One plate ties together a lift and a turntable. From the lift axis it rests on M5 pillars at (±56, -40) and (±56, 111). Below hang a lift motor (38.1 mm pilot, M5 on a 47.14 mm square, thrust 250 N) and a turning motor at (0, 89) (22 mm pilot, M3 on 31 mm). On top sits a bearing ring of 100 to 105.6 mm diameter, and round it runs a 148 mm gear that dips 1.5 mm below the top face. The turning motor's pinion runs 0.5 mm above that face. A boss clamps the bearing ring, holds the bushes and the lift sensors, and enters the plate from above with a 38.1 mm spigot 6 mm long; the lift motor's screws come down through it. Bushes of 12 mm pass at (0, ±38), M8 sensors at (±20, -38), and another M8 x 1 sensor is held at (-64, 0). A cap takes M4 screws from below at (±38, 100). A sheet skirt wraps the edge at 90.5 mm radius and at y = 122.5, on M3 screws at x = ±30 behind and y = 10 on the right. The case below has an 88 mm radius. Spilt liquid must run off outside it. 150 a year.

So many levels and bores that must agree call for one milled plate, in 6061 aluminium 10 mm thick, powder-coated with the fits masked.

The bearing ring sits on an island 105 mm across. Round it the face is milled down 2 mm to a radius of 76 mm, which leaves the gear 0.5 mm below and 2 mm outside. The same recess continues over the turning motor, where its M3 screws are countersunk.

A gutter 3 mm deep follows the gear for 290° and stops short of that motor. A channel 12 mm wide leads it to the front, where a notch in the rim reaches back to the case's outer face, so liquid drops down outside.

In a flat floor the turning motor's 22.1 mm bore would lie open, and liquid that drips there would run into the motor. So a rim 26 mm across is left standing round this bore, 2 mm high and so level with the top face. It clears the gear by 2 mm and the pinion by 0.5 mm.

The sensor at (-64, 0) and the two front pillar screws also pierce the gutter's floor, and the turning motor's screws pierce the recess. Bare threads and heads weep, so the sensor's thread and the undersides of these heads get sealant.

The lift motor's pilot enters a 38.2 mm bore from below and the boss's spigot enters it from above; the motor's screws pass through 5.5 mm holes. Bushes and lift sensors get clearance only, because the part above locates them. Three M3 threads in the edge hold the skirt.

The model, in build123d:

```python
"""Module lid."""

from build123d import *

PITCH = {3: 0.5, 4: 0.7, 5: 0.8, 6: 1, 8: 1, 10: 1.5}  # M8 is the sensors' fine thread
CLEAR = {3: 3.4, 4: 4.5, 5: 5.5, 6: 6.6, 8: 9}
SINK = 2.24  # a countersunk head, in screw diameters
SHEET = 1.5
MODULE = 2
PINION_Z = 17
RING_Z = 72
MOTOR_S = 42.3
MOTOR_PITCH = 31
MOTOR_PILOT = 22
SENSOR_D = 8
CASE_R = 88
CASE_END = 120
CASE_CORNER = 15.5
SKIRT_R = 92
PILLAR = 15
LID_T = 10
RECESS = 2
RECESS_RS = (52.5, 76)
RIM_D = 26  # left standing round the turning motor's bore, to keep spills out
GUTTER, GUTTER_ARC, DRAIN_W, NOTCH_D = 3, 290, 12, 16  # spills run off the lid and down the outside of the case
PILLARS = [(x, y) for y in (-40, CASE_END - SHEET - PILLAR / 2) for x in (-56, 56)]
SKIRT_SCREW_X = 30
LIFT_PITCH = 47.14
LIFT_PILOT = 38.1
ROD_Y = 38
BUSH_OD = 12
RING_CIRCLE = 128
TURN_Y = MODULE * (RING_Z + PINION_Z) / 2
EYES = [(-20, -ROD_Y), (20, -ROD_Y)]  # lift home and plate sensors
TURN_EYE = (-RING_CIRCLE / 2, 0)
CAP_Y = 100
CAP_SCREW_X = 38
UP = Rot(0, 0, 0)
EAST = Rot(0, 90, 0)
NORTH = Rot(-90, 0, 0)


def square_of(pitch, x=0, y=0):
    return [(x + i * pitch / 2, y + j * pitch / 2) for i in (-1, 1) for j in (-1, 1)]


def seats(points, z, way=UP):
    """Places on a level face; way is the side that the screws come from."""
    return [Pos(x, y, z) * way for x, y in points]


RODS = [(0, -ROD_Y), (0, ROD_Y)]
CAP_SCREWS = [(-CAP_SCREW_X, CAP_Y), (CAP_SCREW_X, CAP_Y)]
PILLAR_TOPS = [Pos(x, y, LID_T - GUTTER * (y < 0)) for x, y in PILLARS]
SKIRT_SCREWS = [Pos(x, CASE_END + SKIRT_R - CASE_R) * NORTH for x in (-SKIRT_SCREW_X, SKIRT_SCREW_X)] + [Pos(SKIRT_R, 10) * EAST]


def drill(d, places, depth=None):
    with Locations(*places):
        Hole(d / 2, depth)


def tap(m, places, depth):
    """Blind thread; the core hole goes three pitches deeper."""
    with Locations(*places):
        CounterBoreHole((m - PITCH[m]) / 2, m / 2, depth, depth + 3 * PITCH[m])


def countersink(m, places, depth=None):
    with Locations(*places):
        CounterSinkHole(CLEAR[m] / 2, SINK * m / 2, depth, 90)


def outline(corners):
    """A polygon whose corners are (x, y) or (x, y, radius)."""
    with BuildSketch(mode=Mode.PRIVATE) as shape:
        Polygon(*[c[:2] for c in corners], align=None)
        for x, y, r in (c for c in corners if len(c) == 3):
            fillet(shape.vertices().sort_by_distance((x, y, 0))[0], r)
    return shape.sketch


def lid_recess():  # room for the gears
    with BuildSketch(mode=Mode.PRIVATE) as recess:
        Circle(RECESS_RS[1])
        with Locations((0, TURN_Y)):
            RectangleRounded(MOTOR_S, MOTOR_S, 5.5)
            Circle(RIM_D / 2, mode=Mode.SUBTRACT)
        Circle(RECESS_RS[0], mode=Mode.SUBTRACT)
    return recess.sketch


def lid_gutter():  # it stops short of the motor's seat
    with BuildSketch(mode=Mode.PRIVATE) as gutter:
        with BuildLine(mode=Mode.PRIVATE):
            middle = CenterArc((0, 0), sum(RECESS_RS) / 2, 270 - GUTTER_ARC / 2, GUTTER_ARC)
        SlotArc(middle, RECESS_RS[1] - RECESS_RS[0])
        with Locations((0, -SKIRT_R + 5)):
            Rectangle(DRAIN_W, 4 * DRAIN_W)
    return gutter.sketch


r = SKIRT_R - SHEET
end, corner = CASE_END + r - CASE_R, CASE_CORNER + r - CASE_R
with BuildPart() as lid:
    with BuildSketch():
        add(outline([(-r, 0), (r, 0), (r, end, corner), (-r, end, corner)]))
        Circle(r)
        with Locations((0, -CASE_R - NOTCH_D / 2)):
            Circle(NOTCH_D / 2, mode=Mode.SUBTRACT)
    extrude(amount=LID_T)
    for shape, depth in ((lid_recess(), RECESS), (lid_gutter(), GUTTER)):
        extrude(shape.moved(Pos(0, 0, LID_T)), depth, dir=(0, 0, -1), mode=Mode.SUBTRACT)
    # Sealant goes under the screw heads in gutter and recess, and on the thread of the sensor in the gutter
    countersink(5, PILLAR_TOPS)
    countersink(3, seats(square_of(MOTOR_PITCH, 0, TURN_Y), LID_T - RECESS))
    for d, points in ((LIFT_PILOT + 0.1, [(0, 0)]), (CLEAR[5], square_of(LIFT_PITCH)), (BUSH_OD + 0.5, RODS), (CLEAR[8], EYES), (SENSOR_D, [TURN_EYE]),
                      (MOTOR_PILOT + 0.1, [(0, TURN_Y)]), (CLEAR[4], CAP_SCREWS)):
        drill(d, seats(points, LID_T))
    tap(3, [Pos(0, 0, LID_T / 2) * s * Pos(0, 0, -SHEET) for s in SKIRT_SCREWS], 8)

result = lid.part
```
